The body swings in a robot's fork and houses the last motor. Datum: swing axis x crossing tool axis z, tool downward, mm.

- Fork: inner faces at x ±41, throat 97 from the swing axis. Swing ±115°.
- Right: gearbox output Ø62, face at x 35, eight M4 threads and one 4 mm hole on Ø46, for a diamond pin that is pressed into the body. Its fixed housing ends at x 39.
- Left: bearing Ø65 × 7, from x −38 to −31, free to float 1 mm inward. The motor's leads leave through it.
- Below: a motor plate at z −57; four M5 at (±31, ±42), two 4 mm dowels at (31.5, ±28).
- The motor, 40 square, stands 96 high on that plate.
- Peak drive torque 74 N m; 10 kg tool load.
- Low weight matters. 600 a year.

A light box, open below for the motor, suits a sand casting in A356 with one core. It is 76 mm wide between the fork's faces and 100 mm deep. The upper corners are rounded to 22 mm, so they swing at radius 85, inside the 97 mm throat.

The side walls are 13 mm thick, as they hold the output, the bearing and the M5 threads. The other two are 8 mm. The roof is 12 mm, so metal can flow through it from one side wall to the other.

The gearbox screws can only be reached from the left. A Ø60 bore behind the bearing's seat lets the driver through and faces the far wall, leaving 7.5 mm under the heads. Eight M4 at about 4.5 kN, which the aluminium under their heads can bear, grip 0.12 × 8 × 4,500 × 0.023 = 99 N m, against 74.

The right side is machined, because it turns 1 mm from the gearbox housing. The bearing's seat is 8.5 mm deep, for 1.5 mm of float.

The part in CadQuery (millimetres):

```python
"""Wrist body."""

import math
import cadquery as cq

DRAFT = math.tan(math.radians(1.2))
STOCK = 3  # on cast faces that are machined
LEAD = 0.5  # lead-in of seats and spigots
THREAD_PITCH = {3: 0.5, 4: 0.7, 5: 0.8, 6: 1, 8: 1.25, 10: 1.5, 12: 1.75}
TAP_DRILL = {3: 2.5, 4: 3.3, 5: 4.2, 6: 5, 8: 6.8, 10: 8.5, 12: 10.2}
CLEARANCE = {3: 3.4, 4: 4.5, 5: 5.5, 6: 6.6, 8: 9, 10: 11, 12: 13.5}

J5_OUT_D, J5_OUT, J5_OUT_CIRCLE = 62, 13, 46
J5_BEARING, J5_BEARING_FLOAT = (50, 65, 7, 32), 1.5  # bore, outside, width, balls; room behind the outer ring
DOWEL = (4, 12)
DOWEL_TRAVEL = 2
CHEEK_SEAT = 48
WRIST_HALF, WRIST_DEEP, WRIST_TOP, WRIST_BOTTOM, WRIST_CORNER = 38, 50, 78, -57, 22
WRIST_ROOM = (25, 42, 66)  # half width, half depth, top; the roof feeds one side wall from the other
ADAPTER_T = 18
J5_OUT_X = CHEEK_SEAT - J5_OUT
J5_OUT_SCREW, J5_OUT_GRIP = 4, 7.5
ADAPTER_SCREW, ADAPTER_SCREW_LENGTH, ADAPTER_GRIP = 5, 20, ADAPTER_T - 6
DOWEL_DEPTH = DOWEL[1] / 2 + 2


def wrist_side(inset):
    """The blank's outline, seen along x."""
    low = WRIST_BOTTOM - STOCK - 1
    return (
        cq.Sketch()
        .push([(0, (WRIST_TOP + low) / 2)])
        .rect(2 * (WRIST_DEEP - inset), WRIST_TOP - low - 2 * inset)
        .reset()
        .vertices(">Y")
        .fillet(WRIST_CORNER - inset)
        .reset()
        .vertices("<Y")
        .fillet(4.5 - inset)
        .reset()
    )


def wrist_blank():
    """Narrows both ways from the parting plane at x = 0."""
    sections = [
        wrist_side(DRAFT * abs(x)).moved(cq.Location(cq.Vector(0, 0, x)))
        for x in (-WRIST_HALF, 0, WRIST_HALF)
    ]
    return cq.Workplane("YZ").placeSketch(*sections).loft(ruled=True).faces("|X").edges().fillet(2.5)


def wrist_room(past=0):
    wide, deep, top = WRIST_ROOM
    low, r = WRIST_BOTTOM - STOCK - 1 - past, WRIST_CORNER - 8
    return (
        cq.Workplane("XY", origin=(0, 0, low))
        .box(2 * wide, 2 * deep, top - low, centered=(True, True, False))
        .edges("|X and >Z")
        .fillet(r)
        .faces("|X")
        .edges("not <Z")
        .fillet(4)
    )


def tapped_hole(size, length, grip):
    """A tapped hole up from the origin, with the tap drill's run-on."""
    major, minor = size / 2, TAP_DRILL[size] / 2
    full = math.ceil(length - grip + 2 * THREAD_PITCH[size])
    deep = full + math.ceil(2 * THREAD_PITCH[size])
    return (
        cq.Workplane("XZ")
        .polyline([(0, -0.5), (major, -0.5), (major, full), (minor, full), (minor, deep), (0, deep + 0.364 * minor)])
        .close()
        .revolve(360, (0, 0, 0), (0, 1, 0))
    )


wrist = wrist_blank().cut(wrist_room(1))

# foot
foot = cq.Workplane("XY", origin=(0, 0, WRIST_BOTTOM))
wrist = wrist.cut(foot.rect(4 * WRIST_HALF, 4 * WRIST_DEEP).extrude(-10))

# J5 output seat
left = cq.Workplane("YZ", origin=(-WRIST_HALF, 0, 0))
seat = cq.Workplane("YZ", origin=(J5_OUT_X, 0, 0))
wrist = (
    wrist.cut(seat.circle(J5_OUT_D / 2).extrude(WRIST_HALF - J5_OUT_X))
    .faces(">X")
    .edges(cq.selectors.RadiusNthSelector(-1))
    .chamfer(LEAD)
)

# from the left: bearing, and the driver's way through to the far wall
wrist = (
    wrist.cut(left.circle(J5_BEARING[1] / 2).extrude(J5_BEARING[2] + J5_BEARING_FLOAT))
    .faces("<X")
    .edges(cq.selectors.RadiusNthSelector(-1))
    .chamfer(LEAD)
)
wrist = wrist.cut(left.circle((J5_BEARING[1] - 5) / 2).extrude(WRIST_HALF + J5_OUT_X - J5_OUT_GRIP))

# J5 output screws and pin
wrist = wrist.cut(
    seat.polarArray(J5_OUT_CIRCLE / 2, 22.5, 360, 8)
    .circle(CLEARANCE[J5_OUT_SCREW] / 2)
    .extrude(-J5_OUT_GRIP - 1)
)
wrist = wrist.cut(seat.center(J5_OUT_CIRCLE / 2, 0).circle(DOWEL[0] / 2).extrude(-J5_OUT_GRIP - 1))

# adapter screws
adapter_tap = tapped_hole(ADAPTER_SCREW, ADAPTER_SCREW_LENGTH, ADAPTER_GRIP)
for x in (-31, 31):
    for y in (-42, 42):
        wrist = wrist.cut(adapter_tap.translate((x, y, WRIST_BOTTOM)))

# adapter dowels: a hole, and a slot along y
wrist = wrist.cut(
    cq.Workplane("XY", origin=(31.5, -28, WRIST_BOTTOM)).circle(DOWEL[0] / 2).extrude(DOWEL_DEPTH)
)
wrist = wrist.cut(
    cq.Workplane("XY", origin=(31.5, 28, WRIST_BOTTOM))
    .slot2D(DOWEL_TRAVEL + DOWEL[0], DOWEL[0], 90)
    .extrude(DOWEL_DEPTH)
)

result = wrist
```
